Owners clamp accessories to our bicycle's down tube with a steel band up to 1.5 mm thick. The tube is 28.6 mm in diameter, painted and sloping, so a band can creep down it. We need a small fixed stop on the tube's upper side for the band to rest against.

Assume 200 N along the tube from a knock or a pull. The stop is fitted by torch while the frame is in its jig, then painted with it. A bare leg may touch it. One per bicycle, 20,000 a year, and it should cost next to nothing.

The cheapest thing that stops a band is a scrap of plate. This one is blanked from 2 mm mild steel strip, 10 mm long and 5 mm wide, and brazed flat on the tube with its length along the tube.

Two millimetres stands higher than the 1.5 mm band, so the band can't ride over it. Across its 5 mm width the tube's curve falls away by only 0.22 mm at the edges, and braze fills that, so the plate needs no forming. The joint covers close to 50 mm²; 200 N makes about 4 MPa of shear.

The corners are rounded to 1.5 mm for legs and for the blanking die, and tumbling takes off the burr before brazing.

The model, in CadQuery:

```python
"""Band stop."""

import cadquery as cq

BAND_STOP = (10, 5, 2)

result = cq.Workplane("XY").box(*BAND_STOP, centered=(True, True, False)).edges("|Z").fillet(1.5)
```
